A plug-in box is placed along its busbar trunking by a coding pin that enters a slot in the trunking. This part holds the pin on the box's left end wall. The datum is the wall's outer face, at mid-height, in the plane of the box's back.

- Pin: 8 mm thick, 50 mm long, tapped M4 in its foot. Its axis is 20 mm out from the wall and 135 mm up, and its foot stands 24 mm in front of the back plane.
- Wall holes for M6: 51 mm in front of the back plane, 125 and 180 mm up.
- A clamp sits below, up to 96 mm high. Behind the bracket it rises to 133 mm, and its claw, 125 mm high there, comes to 22.5 mm in front of the back plane.
- A shield stands 40 mm out from the wall.
- Load: 150 N sideways at the pin's tip, when the hanging box is pushed along.
- Indoors; 1,000 a year.

The pin stands off the wall and is pushed sideways, so the bracket is an angle of 4 mm S235, laser cut, bent once and zinc plated.

It starts 98 mm up, 2 mm above the clamp, and runs to 203 mm. The outstanding leg reaches 38 mm from the wall, 2 mm short of the shield, and its rear face at 24 mm clears the claw by 1.5 mm.

The push gives 150 × 50 = 7,500 N mm at the pin's foot. The foot is only 8 mm wide, so only the strip between the neighbouring holes is counted: 23.4 mm less 4.5 mm for the screw, with a section modulus of 50 mm³: 149 MPa. When the push pulls the bracket off the wall, the lever to the studs is 77 mm: 11,550 N mm on 93 mm of height, 248 mm³ and 47 MPa. S235 yields at 235 MPa, so both hold.

Two clinched M6 studs go through the wall, so the nuts are tightened from inside the box. A 4.5 mm hole takes the pin's screw. The outer corners are rounded to 8 mm. The leg also has three 6.6 mm holes above and below the pin.

CAD program (CadQuery, mm):

```python
"""Coding bracket.

x runs towards the box, and the wall's outer face lies at X0; y runs back, and the plane of the box's back lies at 252; z is the height from mid-height.
"""

import cadquery as cq

X0 = 43
BRACKET_Y, BRACKET_T, BRACKET_Z = 224, 4, (98, 203)
BRACKET_STUDS = [(201, z) for z in (125, 180)]
CODE_X = 23
CODE_Z = 135
CLEAR = {4: 4.5, 5: 5.5, 6: 6.6, 8: 9, 10: 11}


def holes(part, plane, origin, points, d):
    """Holes through the sheet whose middle lies in plane at origin."""
    return (
        part.copyWorkplane(cq.Workplane(plane, origin=origin))
        .pushPoints(points)
        .circle(d / 2)
        .cutBlind(BRACKET_T, both=True)
    )


x, y = X0 - BRACKET_T / 2, BRACKET_Y + BRACKET_T / 2
x_in, y_out = X0 - BRACKET_T, BRACKET_Y + BRACKET_T
bend = 2 * BRACKET_T  # outside radius; the inside radius is BRACKET_T

bracket = (
    cq.Workplane("XY", origin=(0, 0, BRACKET_Z[0]))
    .moveTo(X0, 188)
    .lineTo(X0, y_out - bend)
    .tangentArcPoint((X0 - bend, y_out), relative=False)
    .lineTo(5, y_out)
    .lineTo(5, BRACKET_Y)
    .lineTo(X0 - bend, BRACKET_Y)
    .tangentArcPoint((x_in, y_out - bend), relative=False)
    .lineTo(x_in, 188)
    .close()
    .extrude(BRACKET_Z[1] - BRACKET_Z[0])
    .edges("|Y and <X")
    .fillet(8)
)
bracket = holes(bracket, "XZ", (0, y, 0), [(CODE_X, CODE_Z + v) for v in (15, -15, -28)], CLEAR[6])
bracket = holes(bracket, "XZ", (0, y, 0), [(CODE_X, CODE_Z)], CLEAR[4])
bracket = holes(bracket, "YZ", (x, 0, 0), BRACKET_STUDS, 6)

result = bracket
```
